Job: the upper surface of the right panel in a drone's sloping tail, 150 a year.

Take x along the panel from its foot and y aft. The section is NACA 0010 throughout. The leading edge runs from y 1000 at x 38 to y 1024 at x 696; the trailing edge stays at y 1178, 1.8 mm thick over both skins. Printed fittings meet the skin at both ends, and a matching lower skin meets it on the chord plane. Ribs, a rear web and two foam strips support it inside.

A control surface is hinged at y 1115, from x 100 to 602. Its nose has a radius of 6.4 mm, and it turns 25° each way. The ribs that close its bay have their bay-side faces at x 86 and x 610.

At 30 m/s the whole panel carries about 50 N. It flies in rain and sun from -20 to 55 °C, and is painted white.

At 50 N over 0.11 m² the air presses with about 450 Pa, so the skin can be thin: 0.9 mm ABS, carried by the ribs, web and strips. It is a shallow shell with no undercut, so it is vacuum-formed in one draw and trimmed on a router. ABS also takes the white paint, which it needs in sunlight.

The one opening is the bay for the control surface, from x 86 to x 610 and out through the trailing edge, with 2 mm corner radii. Its front edge lies 3.2 mm ahead of the hinge. There the skin's inner face passes the 6.4 mm nose with 0.2 to 0.4 mm to spare. At the hinge line the panel is thinner, only 5.6 mm from axis to skin near the outer end, and the nose would rub.

The strips of skin left beyond each end of the bay keep the trailing edge whole at the fittings. The ends stand 0.1 mm clear, and both seams stop just short of the chord plane for glue.

The model, in CadQuery:

```python
"""Right tail upper skin."""

import math
import cadquery as cq

bond = 0.1  # glue line
boom_x = 617
tail_slope = 30
apex_cap = 16
tail_length = boom_x / math.cos(math.radians(tail_slope))
root, tip = 38, tail_length - apex_cap
lead_root, lead_tip = 1000, 1024
trail = 1178
thick = 0.10
flap_from, flap_to = 100, 602
flap_chord = 63
flap_nose = 6.4
flap_gap = 14
tail_top_gap = 8
skin = 0.9
skin_seam = 0.15


def foil_point(x, u, depth=0.0):
    """A NACA four-digit section, with a trailing edge two skins thick; u is the share of the chord."""
    lead = lead_root + (x - root) / (tip - root) * (lead_tip - lead_root)
    chord = trail - lead

    def outside(u):
        half = 5 * thick * (0.2969 * math.sqrt(u) - 0.126 * u - 0.3516 * u ** 2 + 0.2843 * u ** 3 - 0.1036 * u ** 4) * chord + skin * u
        return lead + u * chord, half

    if u in (0, 1):
        return (trail, skin - depth) if u else (lead + depth, 0)
    (y0, z0), (y1, z1) = outside(u - 1e-6), outside(u + 1e-6)
    length = math.hypot(y1 - y0, z1 - z0)
    y, z = outside(u)
    return y + (z1 - z0) / length * depth, z - (y1 - y0) / length * depth


def foil_run(x, depth=0.0):
    return [foil_point(x, (k / 24) ** 2, depth) for k in range(25)]


def skin_wire(x):
    """A skin's section, which stops short of the chord plane to leave the seam its glue."""
    # A 6 mm bead of adhesive backs the leading edge's seam from inside
    outer, inner, gap = foil_run(x), foil_run(x, skin), skin_seam / 2
    outer[0] = (outer[0][0], outer[0][1] + gap)
    inner[0] = (inner[0][0], inner[0][1] + gap)
    inner[-1] = (inner[-1][0], inner[-1][1] + gap)
    steps = list(range(25))
    return (
        cq.Workplane("YZ", origin=(x, 0, 0))
        .spline(outer, parameters=steps)
        .lineTo(*inner[-1])
        .spline(inner[::-1], parameters=steps)
        .close()
        .val()
    )


def flap_bay():
    """The cutter for the bay that is routed out of a skin for the flap."""
    x0, x1 = flap_from - flap_gap, flap_to + tail_top_gap
    y0, y1 = trail - flap_chord - flap_nose / 2, trail + 30
    return (
        cq.Workplane("XY", origin=(0, 0, -20))
        .center((x0 + x1) / 2, (y0 + y1) / 2)
        .rect(x1 - x0, y1 - y0)
        .extrude(60)
        .edges("|Z")
        .fillet(2)
    )


sheet = cq.Solid.makeLoft([skin_wire(x) for x in (root + bond, tip - bond)], True)
result = cq.Workplane(obj=sheet).cut(flap_bay())
```
